- Closes the nose of a crop-spraying drone over its flight electronics, and comes off for service.
- Datum: front face of the frame's bulkhead y = 0, forward positive; top of the nose's flange z = 0; x from the middle.
- Below: a flat flange with a gasket squeezed to 1 mm. Its outer edge lies at x ±87.5 at y 0, ±91.5 at y 51 and ±66.5 at y 172. It has 3.9 mm holes at (±72, 36) and (±61, 131), open from below.
- Behind: the frame's top cover at z 34, to be overlapped back to its hump at y -42. A foam arch, 4 mm thick, must be pressed to about 3 mm against the bulkhead, which ends at z 31, and against the top cover's front edge, flush above it.
- Inside: a radio on the bulkhead, 72 wide, 16 deep, from z 4 to 30.
- In front: a radar drum from y 180.
- Sun, spray chemicals, water jets (IP56).
- 5,000 a year.

A thin, curved hood that stands in sun and spray suits moulded ASA, which keeps its colour and toughness outdoors. The shell is 2 mm thick.

The whole rim stands on the gasket. The screws come from below into four 6.4 mm posts, so no hole pierces the outside.

The rear is the hard part. The hood has to overlap the frame's top cover, so its tail is open there and can't seal by its rim. I add a cross wall inside, 1.2 mm thick at its foot, 2.9 mm in front of the bulkhead. It squeezes the 4 mm foam by about a quarter at the foot, and by over a third at the crown, where its draft leaves a gap of 2.6 mm. An arched opening in it, 156 mm wide at the foot and 137 mm at the top, clears the radio.

Behind that wall the mould's core can run out to the rear. The posts and the wall thicken toward the roof, with 0.6 degrees of draft.

The part in build123d (millimetres):

```python
"""Red cover, drawn in the frame's coordinates: the bulkhead's front face is y = 154, and the top of the nose's flange z = 27."""

import math
from build123d import *

SIDES = (1, -1)
LEAST_DRAFT = 0.6
BEAM_HALF = 151
BEAM_TOP = 58
BULKHEAD_T = 3
FRAME_END = BEAM_HALF + BULKHEAD_T
COVER_WALL = 2
NOSE_RIM = 27
NOSE_END = 326
RED_COVER = [(113, 84, (72, 70), (54, 89)), (205, 93, (78, 63), (56, 81)), (222, 89.5, (70, 58), (55, 78)), (300, 73, (65, 55), (54, 66)), (NOSE_END, 67, (61, 47), (52, 56))]  # y, rim, shoulder, crown
CROSS_WALL = (FRAME_END + 2.9, FRAME_END + 4.1)
ARCH_IN = [(78, NOSE_RIM + 0.8), (68.5, 57.5)]
RED_SCREWS = [(s * x, y, top) for s in SIDES for x, y, top in ((72, 190, 61), (61, 285, 57))]
CUT, KEEP = Mode.SUBTRACT, Mode.INTERSECT
Z = Vector(0, 0, 1)


def plane(axis, level=0):
    """The sketch plane across an axis. Its coordinates are (x, y) across Z, (y, z) across X and (x, z) across Y."""
    return {"Z": Plane.XY.offset(level), "X": Plane.YZ.offset(level), "Y": Plane.XZ.offset(-level)}[axis]


def rect(u0, u1, v0, v1, r=0):
    return [(u0, v0, r), (u1, v0, r), (u1, v1, r), (u0, v1, r)]


def both_sides(half):
    """Half an outline, and its mirror image in the first coordinate."""
    return [*half, *((-p[0], *p[1:]) for p in reversed(half) if p[0])]


def sketch(outline, grow=0.0):
    """A face from a diameter, or from corners (u, v) and (u, v, radius). grow moves its sides outward."""
    if not isinstance(outline, list):
        return Face(Wire.make_circle(outline / 2 + grow))
    if sum(a[0] * b[1] - a[1] * b[0] for a, b in zip(outline, outline[1:] + outline[:1])) < 0:
        outline = outline[::-1]
    points, turns = [Vector(*p[:2]) for p in outline], []
    for k, p in enumerate(points):
        a, b = (p - points[k - 1]).normalized(), (points[(k + 1) % len(points)] - p).normalized()
        angle = math.atan2(a.cross(b).Z, a.dot(b))
        p = p + (a + b).cross(Z) * (grow / (1 + a.dot(b)))
        r = outline[k][2] if len(outline[k]) > 2 else 0
        if r:
            r = max(r + (grow if angle > 0 else -grow), 0.2)
            reach = r * abs(math.tan(angle / 2))
            turns.append([p - a * reach, p + (b - a).normalized() * (r / math.cos(angle / 2) - r), p + b * reach])
        else:
            turns.append([p])
    edges = []
    for turn, following in zip(turns, turns[1:] + turns[:1]):
        if len(turn) == 3:
            edges.append(Edge.make_three_point_arc(*turn))
        if (following[0] - turn[-1]).length > 1e-5:
            edges.append(Edge.make_line(turn[-1], following[0]))
    return Face(Wire(edges))


def pattern(solid, axis, at, mode):
    """Adds or cuts a solid at each place of the sketch plane, or each Location. Outside a builder it only gives the solids."""
    copies = [solid.moved(p if isinstance(p, Location) else Pos(plane(axis).from_local_coords(p))) for p in at]
    if BuildPart._get_context(log=False) is not None and mode != Mode.PRIVATE:
        add(copies, mode=mode)
    return copies


def blend(sections, axis="Z", at=((0, 0),), mode=Mode.ADD):
    """A ruled loft through sections (level, outline) or (level, outline, grow)."""
    wires = [plane(axis, s[0]) * sketch(*s[1:]).outer_wire() for s in sections]
    return pattern(Solid.make_loft(wires, ruled=True), axis, at, mode)


def lean(depth, draft):
    return abs(depth) * math.tan(math.radians(draft))


def pad(outline, start, end, draft=0.0, axis="Z", at=((0, 0),), mode=Mode.ADD, grow=0.0, parting=None):
    """An extrusion from one level to another. With draft it narrows from start, or both ways from the parting."""
    if not draft:
        return pattern(Solid.extrude(plane(axis, start) * sketch(outline, grow), plane(axis, end).origin - plane(axis, start).origin), axis, at, mode)
    levels = (start, end) if parting is None else (start, parting, end)
    return blend([(level, outline, grow - lean(level - levels[-2], draft)) for level in levels], axis, at, mode)


def pocket(*sizes, **options):
    return pad(*sizes, mode=CUT, **options)


def spun(profile, axis="Z", at=((0, 0),), mode=Mode.ADD):
    """A revolve of corners (radius, level)."""
    solid = Solid.revolve(Plane.XZ * sketch(profile), 360, Axis.Z)
    return pattern({"Z": solid, "X": solid.rotate(Axis.Y, 90), "Y": solid.rotate(Axis.X, -90)}[axis], axis, at, mode)


def red_body(inset):
    """The red cover's outside; inset gives the room under it, which is open at the rear."""
    rows = [(RED_COVER[0][0] - 20, *RED_COVER[0][1:]), *RED_COVER[1:-1], (RED_COVER[-1][0] + 1, *RED_COVER[-1][1:])]
    with BuildPart() as part:
        blend([(y, both_sides([(rim, NOSE_RIM - 4), (*shoulder, 10), (*crown, 8)]), -inset) for y, rim, shoulder, crown in rows], "Y")
        pad(rect(-120, 120, RED_COVER[0][0] - 15 * bool(inset), RED_COVER[-1][0] - inset), NOSE_RIM + 1 - 2 * bool(inset), 100, 1.5, mode=KEEP)
    return part.part


FRAME_STEP = [(90, 20), (FRAME_END + 1.5, 20), (FRAME_END + 0.3, BEAM_TOP + COVER_WALL + 1.2), (90, BEAM_TOP + COVER_WALL + 1.2)]

with BuildPart() as wall:
    pad(rect(-95, 95, *CROSS_WALL), NOSE_RIM + 1, 95, -LEAST_DRAFT)
    pocket(both_sides(ARCH_IN), FRAME_END, CROSS_WALL[1] + 2, axis="Y")
with BuildPart() as room:
    add(red_body(COVER_WALL))
    add(wall.part, mode=CUT)
    pocket(6.4, NOSE_RIM - 2, 95, -LEAST_DRAFT, at=[p[:2] for p in RED_SCREWS])
with BuildPart() as part:
    add(red_body(0))
    add(room.part, mode=CUT)
    pocket(FRAME_STEP, -120, 120, axis="X")
    for x, y, top in RED_SCREWS:
        spun([(0, NOSE_RIM), (1.45, NOSE_RIM), (1.45 - lean(top - NOSE_RIM, LEAST_DRAFT), top - 1), (0, top - 1)], at=[(x, y)], mode=CUT)

result = part.part
```
